This is one half of the toy's gearbox capsule; two identical halves close it for good, and children should see the gears. Measure from the capsule's centre. The closed capsule needs a port in all six directions: an octagonal plug 14 mm over flats, seated at 25 mm and ending at 34.

Four ports in one plane each take a bearing bush: a 7.45 mm stem running 5 mm inward from the seat plane, under an octagonal flange 10.6 mm over flats. A 7 mm coupling turns above it. Two gear plates, 43 x 10 x 2 mm, lie 7 mm either side of the centre and point at the other two ports; the shell must hold their ends. The gear teeth stay within 18 mm of the centre.

Expect 100 N from one port to the opposite one, and 40 N of pull on a port. We need 60,000 halves a year.

The works must show and children will drop it, so I mould it in clear PC with 2 mm walls. A flat seam would cut four ports in half where sockets squeeze them. Mine runs round them, so each half keeps three whole ports and interlocks with its twin, turned a quarter.

That quarter turn is why there are four pockets for plate ends, though each half uses two. They hold the last 3.5 mm of a plate, with 0.3 mm of play at the mouth.

Lips 1 mm high on the flat lands between the ports locate the halves, and a 0.5 mm ridge on each starts the ultrasonic weld. The 7.4 mm floor holes grip the bushes by 0.05 mm. At the port's chamfered end, about 40 mm² of plastic carries the 100 N, only 2.5 MPa. The middle port ends 0.15 mm short, to leave room for the gate's scar.

The model, in CadQuery:

```python
"""Worm shell."""

import math
import cadquery as cq

FLAT = 25  # capsule centre to the seat of a port
PORT, PORT_LENGTH, PORT_BORE = 14, 9, 11  # octagons, over flats
REACH = FLAT + PORT_LENGTH
PITCH = 2 * REACH
PRESS = 0.05
END_PLAY = 0.15
DRAFT = 1
SEAT_DRAFT = 0.6
LEAD_IN = 0.4
SHELL_WALL = 2
FLOOR_HOLE = 7.4
FACET_CORNERS = (0, 12, FLAT), (9, 18.4, 18.4)
TONGUE = 11.5  # the seam runs round each side port, so far from its axis
SEAM_STEP, SEAM_LIP, SEAM_LAND = 1, 0.95, 8  # height, thickness and length of a step joint's lip
DIRECTOR, DIRECTOR_HEIGHT, FLASH_TRAP = 0.6, 0.5, 0.15  # a weld's energy director, and the gap that its melt fills
PLATE_AT, PLATE, PLATE_WIDTH, PLATE_END = 7, 2, 10, 21.5


def slope(length, angle=DRAFT):
    return length * math.tan(math.radians(angle))


def polar(radius, angle):
    return radius * math.cos(math.radians(angle)), radius * math.sin(math.radians(angle))


def octagon(flats, z=0):
    radius = flats / 2 / math.cos(math.radians(22.5))
    return cq.Wire.makePolygon([cq.Vector(*polar(radius, 22.5 + 45 * k), z) for k in range(8)], close=True)


def octagons(*rows):
    """A loft through octagons, each as (over flats, height)."""
    return cq.Workplane(obj=cq.Solid.makeLoft([octagon(flats, z) for flats, z in rows], True))


def block(width, height, start, end, at=(0, 0)):
    """A rib or a pocket, which narrows from start to end."""
    less = 2 * slope(abs(end - start))
    return (
        cq.Workplane("XY", origin=(0, 0, start))
        .rect(width, height)
        .workplane(offset=end - start)
        .rect(width - less, height - less)
        .loft(ruled=True)
        .translate((*at, 0))
    )


def bore(diameter, start, end):
    """A shaft's hole, with a lead-in at each end."""
    step = math.copysign(0.3, end - start)
    wide, radius = (diameter + 0.5) / 2, diameter / 2
    return (
        cq.Workplane("XZ")
        .polyline([(0, start), (wide, start), (radius, start + step), (radius, end - step), (wide, end), (0, end)])
        .close()
        .revolve(360, (0, 0), (0, 1))
    )


def director(length):
    """The ridge that starts an ultrasonic weld, along y on z = 0. It is drawn as moulded: what reaches into the other piece melts, and fills the flash trap."""
    return (
        cq.Workplane("XZ")
        .polyline([(-DIRECTOR / 2, 0), (DIRECTOR / 2, 0), (0, DIRECTOR_HEIGHT)])
        .close()
        .extrude(length / 2, both=True)
    )


def port():
    """The kit's plug, on its seat at z = 0."""
    neck = PORT_LENGTH - LEAD_IN
    neck_flats = PORT - 2 * slope(neck, SEAT_DRAFT)
    return octagons((PORT, 0), (neck_flats, neck), (neck_flats - 2 * LEAD_IN, PORT_LENGTH))


def port_room():
    return octagons((PORT_BORE - 2 * slope(PORT_LENGTH, SEAT_DRAFT), 0), (PORT_BORE, PORT_LENGTH))


def convex_polyhedron(corners):
    """Each plane through three corners that has all the others behind it is a side."""
    sides = {}
    for i, a in enumerate(corners):
        for j in range(i + 1, len(corners)):
            for k in range(j + 1, len(corners)):
                normal = (corners[j] - a).cross(corners[k] - a)
                if normal.Length < 1e-6:
                    continue
                normal = normal.normalized()
                level = normal.dot(a)
                heights = [normal.dot(corner) - level for corner in corners]
                if max(heights) < 1e-6 or min(heights) > -1e-6:
                    sides[tuple(n for n, height in enumerate(heights) if abs(height) < 1e-6)] = normal
    faces = []
    for side, normal in sides.items():
        points = [corners[n] for n in side]
        centre = sum(points, cq.Vector(0, 0, 0)) * (1 / len(points))
        u = points[0] - centre
        v = normal.cross(u)
        points.sort(key=lambda point: math.atan2((point - centre).dot(v), (point - centre).dot(u)))
        faces.append(cq.Face.makeFromWires(cq.Wire.makePolygon(points, close=True)))
    return cq.Workplane(obj=cq.Solid.makeSolid(cq.Shell.makeShell(faces)))


def faceted(flat, draft=0):
    """The kit's faceted ball; draft opens its sides downward."""
    signs = [(i, j, k) for i in (1, -1) for j in (1, -1) for k in (1, -1)]
    corners = set()
    for a, b, c in FACET_CORNERS:
        for point in (a, b, c), (a, c, b), (b, a, c), (b, c, a), (c, a, b), (c, b, a):
            for way in signs:
                x, y, z = (size * sign * flat / FLAT for size, sign in zip(point, way))
                corners.add((x - slope(z, draft) * round(x / flat) if math.isclose(abs(x), flat) else x, y, z))
    return convex_polyhedron([cq.Vector(*corner) for corner in sorted(corners)])


def tongues(reach=PITCH):
    """The wedges about +x and -x that hold the side ports."""
    wedge = (
        cq.Workplane("YZ", origin=(FLAT / 2, 0, 0))
        .polygon(4, TONGUE)
        .workplane(offset=reach - FLAT / 2)
        .polygon(4, 2 * TONGUE * reach / FLAT)
        .loft(ruled=True)
    )
    return wedge.union(wedge.rotate((0, 0, 0), (0, 0, 1), 180))


def quarters(part, start=0):
    """The part at four places round z."""
    turned = [part.rotate((0, 0, 0), (0, 0, 1), start + 90 * k) for k in range(4)]
    return turned[0].union(turned[1]).union(turned[2]).union(turned[3])


def shell(hole, inside):
    """Half a capsule, with three ports. Two alike interlock like the covers of a tennis ball.
    On each of the four flat lands between the tongues, a lip with a director enters the other's rebate; the weld closes until the outer faces meet."""
    land = sum(FACET_CORNERS[0]) / math.sqrt(2) * (FLAT - SHELL_WALL) / FLAT  # the inner edge of a land, from the centre
    lip_at = (land + SEAM_LIP / 2 + 0.02, SEAM_LAND / 2)
    half = (
        cq.Workplane("XY")
        .rect(PITCH, PITCH)
        .extrude(REACH)
        .union(tongues())
        .cut(tongues().rotate((0, 0, 0), (0, 0, 1), 90))
    )
    lip = block(SEAM_LIP, SEAM_LAND - LEAD_IN, 0, -SEAM_STEP, at=lip_at).union(
        director(SEAM_LAND - 2 * LEAD_IN).rotate((0, 0, 0), (1, 0, 0), 180).translate((*lip_at, -SEAM_STEP))
    )
    rebate = block(2 * (SEAM_LIP + PRESS), SEAM_LAND, 0, SEAM_STEP + FLASH_TRAP, at=(land + 0.02, -SEAM_LAND / 2))
    part = (
        faceted(FLAT)
        .cut(faceted(FLAT - SHELL_WALL, DRAFT))
        .intersect(half)
        .cut(quarters(rebate, 45))
        .union(quarters(lip, 45))
        .union(inside.intersect(faceted(FLAT - SHELL_WALL / 2)))
    )
    for angle in (0, 90, -90):
        plug, room, shaft = (
            tool.translate((0, 0, FLAT)).rotate((0, 0, 0), (0, 1, 0), angle)
            for tool in (port(), port_room(), bore(hole, 0, -SHELL_WALL - 0.5))
        )
        part = part.union(plug).cut(room).cut(shaft)
    scar = cq.Workplane("XY", origin=(0, 0, REACH - END_PLAY)).rect(PORT, PORT).extrude(END_PLAY)
    return part.cut(scar)  # room for the gate's scar


mouth = PLATE_END - 3.5
# for the ends of the gear plates
pockets = quarters(block(PLATE + 2.8, PLATE_WIDTH + 2.8, FLAT - 1, mouth, at=(PLATE_AT, 0))).cut(
    quarters(block(PLATE + 0.3, PLATE_WIDTH + 0.3, mouth, PLATE_END + 0.1, at=(PLATE_AT, 0)))
)

result = shell(FLOOR_HOLE, pockets)
```
